The spring along the spine of this folding knife locks the open blade and spaces two side plates 2.5 mm apart. From the pivot centre, x to the butt and y to the spine (10.8):

- It is held by a 2 mm pin at (50, 8.9) and kept from turning by another at (90, 1).
- At the butt it ends flush with the plates, on an arc of 90 mm radius about (8, -7.5). Closed, the blade lies below it, with its edge at y = 3.5 as far as x = 55, then falling to the tip at (96.6, -8.2).
- Open, the 2.42 mm thick blade offers a shoulder near x = -4.7, leaning 3 degrees, and a nub with a square face at x = 1, up to y = 8.9. The round tang below has a radius of 7.3 mm, with a flat at y = 6.8 under the seated lock. The lock must seat without play between the two faces.
- A push on the blade puts 585 N on the nub, toward the nose.
- A 2.2 mm wire ring near x = -2, above the spine, lifts the lock with less than 40 N. The plates are notched there, leaving 4.5 mm of width, and stop the lift at about 30 N.
- A separate opening spring, 20 N at its tip 69 mm ahead of its root, must be held at (84, 5.2) and slip in sideways.

Oiled, damp use, 5,000 cycles, 1,000 pieces a year.

One piece of spring steel does it all: laser cut soft from 4 mm plate, drilled, broached and thinned, then hardened and tempered to 46 HRC and ground.

The head is 4 mm wide, because its 2.6 mm window for the nub needs cheeks; 0.7 mm remains each side. In plain tension they see 585 / (2 × 0.7 × 2.7) = 155 MPa. The window's front wall and the head's end form the wedge. Reliefs beside the wall let a grinding pin run out.

Behind the head the leaf is 2.42 mm wide, so it moves freely between the plates, and about 2.25 mm deep at its root. At 30 N on the ring it sees 30 × 46 / 2.04 = 680 MPa.

The pinned end is the full 2.5 mm. The front pin has a 2 mm hole and takes the thrust; the rear one has a slot 2.45 mm long, so that the quench may shift the pitch. The opening spring's seat has parallel flanks 3.4 mm apart and ends in a 4.6 mm eye, which keeps the root from sliding out.

The model, in FreeCAD:

```python
"""Backspring. Its pinned end spaces the liners, its leaf is as thin as the blade, and its wide head has a window for the nub."""

from math import atan2, cos, degrees, radians, sin, tan
import FreeCAD as App
import Part
from FreeCAD import Vector

NOSE_X, BUTT_X = -10, 98
SPINE_Y = 10.8
BUTT_R = 90
BUTT_CENTRE = (BUTT_X - BUTT_R, -7.5)
CORNER_R = 0.6
CHANNEL = 2.5
PIN_D = 2
PIN_HOLE = 2.05
MIDDLE_PIN = (50, 8.9)
BUTT_PIN = (90, 1)
BUTT_SLOT_L = 2.45  # in the backspring, along the line of its two pins, so that the quench may move their pitch
PIN_LINE = degrees(atan2(BUTT_PIN[1] - MIDDLE_PIN[1], BUTT_PIN[0] - MIDDLE_PIN[0]))
BLADE_T = CHANNEL - 0.08
SHOULDER = (4.8, -11.8)
TANG_R = 7.3
NUB_FACE_X = 1
NUB_Y = 8.9
LOCK_LEAN = 3  # the leaning shoulder and the square nub form a self-locking wedge, which the head fills without play
EYE_R, EYE_HOLE, EYE_SETBACK = 2.4, 2.9, 0.2
EYE = (-SHOULDER[0] + EYE_SETBACK + EYE_R, 12.6)
HEAD_W, HEAD_TOP_Y, HEAD_END_X, HEAD_R, SOLE_Y = 4, 10.3, 5.2, 0.8, TANG_R + 0.3
HEAD_PAD = [(NOSE_X, HEAD_TOP_Y), (HEAD_END_X, HEAD_TOP_Y), (HEAD_END_X + HEAD_TOP_Y, 0), (NOSE_X, 0)]
WINDOW_L, WINDOW_W, WINDOW_R, WINDOW_RELIEF = 2.8, 2.6, 0.15, 0.5
LOCK_SEAT = 0.85
LEAF_UNDERSIDE = [(8, SOLE_Y), (11.5, 8.3), (26, 8.5), (44, 8.5)]
BACK_UNDERSIDE, BACK_BLEND = [(48.5, 7.1), (74, 7.1)], 5
BUTT_BLOCK = [(90, -1.2), (100, -7)]
BACK_FREE_X = MIDDLE_PIN[0] - 2 * PIN_D
LOCK_HINGE = (BACK_FREE_X, MIDDLE_PIN[1])
LEAF_ROOT = (84, 5.2)
KEY_L = 8
KEY_W = 3.4
KEY_D = 4.6
LIP_W = 1.9
KEY_EYE = (LEAF_ROOT[0] + KEY_L, LEAF_ROOT[1])
ROOM = 0.3


def plate(points, width):
    """A plate of this width, centred on the XY plane."""
    corners = [Vector(x, y, -width / 2) for x, y in points]
    return Part.Face(Part.makePolygon(corners + corners[:1])).extrude(Vector(0, 0, width))


def upright_edges(body):
    return [e for e in body.Edges if isinstance(e.Curve, Part.Line) and abs(e.Curve.Direction.z) > 0.9999]


def fillet_corners(body, radius, *points):
    """Round the upright edges nearest to these points."""
    upright = upright_edges(body)
    edges = [min(upright, key=lambda e: e.CenterOfMass.distanceToPoint(Vector(*p, 0))) for p in points]
    return body.makeFillet(radius, edges)


def rounded_block(length, width, height, radius):
    """A block that stands on the origin, with round upright edges."""
    block = Part.makeBox(length, width, height, Vector(-length / 2, -width / 2, 0))
    return block.makeFillet(radius, upright_edges(block))


def bore(place, d):
    return Part.makeCylinder(d / 2, 40, Vector(*place, -20))


def sprung(points):
    """Where points of the locked backspring lie when it is free."""
    hx, hy = LOCK_HINGE
    c, s = cos(radians(LOCK_SEAT)), sin(radians(LOCK_SEAT))
    return [(hx + (x - hx) * c - (y - hy) * s, hy + (x - hx) * s + (y - hy) * c) for x, y in points]


def head_pad():
    """The backspring is wider than the channel inside this outline; its rear end slopes at 45 degrees."""
    return plate(sprung(HEAD_PAD), 2 * HEAD_W)


def nub_face(y):
    """A point on the nub's face when the blade is open. It is square, so a load on the spine doesn't cam the head out."""
    return NUB_FACE_X, y


def shoulder_face(y):
    """A point on the shoulder when the blade is open."""
    return -SHOULDER[0] - (y + SHOULDER[1]) * tan(radians(LOCK_LEAN)), y


def spring_key(width, eye_d):
    """The kick spring's seat in the backspring. The flanks aim the leaf, and the eye keeps it from sliding out."""
    x, y = LEAF_ROOT
    flanks = Part.makeBox(KEY_L, width, 2 * HEAD_W, Vector(x, y - width / 2, -HEAD_W))
    eye = Part.makeCylinder(eye_d / 2, 2 * HEAD_W, Vector(*KEY_EYE, -HEAD_W))
    return flanks.fuse(eye).removeSplitter()


def backspring(width):
    """Drawn free. The head presses on the tang, and wedges between shoulder and nub when the blade is open."""
    root_x, root_y = LEAF_ROOT
    top = sprung([(2 * HEAD_END_X, SPINE_Y), (HEAD_END_X, HEAD_TOP_Y), shoulder_face(HEAD_TOP_Y)])
    sole, *leaf = sprung([shoulder_face(SOLE_Y), *LEAF_UNDERSIDE])
    mouth = [(root_x, root_y + KEY_W / 2 + 3 * ROOM), (root_x, root_y - KEY_W / 2 - LIP_W)]
    outline = [sole, *leaf, *BACK_UNDERSIDE, *mouth, *BUTT_BLOCK, (BUTT_BLOCK[-1][0], SPINE_Y), (MIDDLE_PIN[0], SPINE_Y), *top]
    butt = Part.makeCylinder(BUTT_R, 2 * HEAD_W, Vector(*BUTT_CENTRE, -HEAD_W))
    low = -width / 2
    left, right = EYE[0] - EYE_R, EYE[0] + EYE_R
    eye_sides = Part.makePolygon([
        Vector(left, EYE[1], low),
        Vector(left, NUB_Y, low),
        Vector(right, NUB_Y, low),
        Vector(right, EYE[1], low),
    ])
    eye_top = Part.Arc(Vector(right, EYE[1], low), Vector(EYE[0], EYE[1] + EYE_R, low), Vector(left, EYE[1], low))
    eye = Part.Face(Part.Wire([*eye_sides.Edges, eye_top.toShape()])).extrude(Vector(0, 0, width))
    body = plate(outline, width).common(butt).removeSplitter()
    body = fillet_corners(body, CORNER_R, (BUTT_X, SPINE_Y))
    body = body.fuse(eye).removeSplitter()
    body = fillet_corners(body, BACK_BLEND, leaf[1], leaf[-1])
    body = fillet_corners(body, HEAD_R, sole, (EYE[0] + EYE_R, HEAD_TOP_Y))
    return body.cut(spring_key(KEY_W, KEY_D))


def window_placement():
    """Under the middle of the nub's window, and square to its front wall."""
    foot, top = (Vector(*p, 0) for p in sprung([nub_face(SOLE_Y - 1), nub_face(NUB_Y)]))
    up = (top - foot).normalize()
    back = Vector(up.y, -up.x, 0)
    return App.Placement(foot + back * (WINDOW_L / 2), App.Rotation(back, up.cross(back), up, "ZXY"))


def nub_window():
    """The nub bears on the front wall, a pad between two reliefs in which the grinding pin runs out."""
    relief_y = (WINDOW_W - WINDOW_RELIEF) / 2
    r = WINDOW_RELIEF / 2
    reliefs = []
    for y in (-relief_y, relief_y):
        front, rear = -WINDOW_L / 2 - r, -WINDOW_L / 2 + r
        reliefs += [
            Part.makeBox(rear - front, WINDOW_RELIEF, SPINE_Y, Vector(front, y - r, 0)),
            Part.makeCylinder(r, SPINE_Y, Vector(front, y, 0)),
            Part.makeCylinder(r, SPINE_Y, Vector(rear, y, 0)),
        ]
    window = rounded_block(WINDOW_L, WINDOW_W, SPINE_Y, WINDOW_R).multiFuse(reliefs).removeSplitter()
    window.Placement = window_placement()
    return window


head = backspring(HEAD_W).common(head_pad())
leaf_side = Part.makeBox(
    BACK_FREE_X + 1 - NOSE_X, 40, CHANNEL - BLADE_T / 2, Vector(NOSE_X, -20, BLADE_T / 2)
)
butt_slot = rounded_block(BUTT_SLOT_L, PIN_HOLE, 2 * CHANNEL, PIN_D / 2)
butt_slot.Placement = App.Placement(Vector(*BUTT_PIN, -CHANNEL), App.Rotation(Vector(0, 0, 1), PIN_LINE))
spring = (
    backspring(CHANNEL)
    .cut(leaf_side)
    .cut(leaf_side.mirror(Vector(0, 0, 0), Vector(0, 0, 1)))
    .fuse(head)
    .removeSplitter()
    .cut(nub_window())
    .cut(butt_slot)
    .cut(bore(MIDDLE_PIN, PIN_D))
    .cut(bore(EYE, EYE_HOLE))
    .removeSplitter()
)

result = spring
Part.show(result)
```
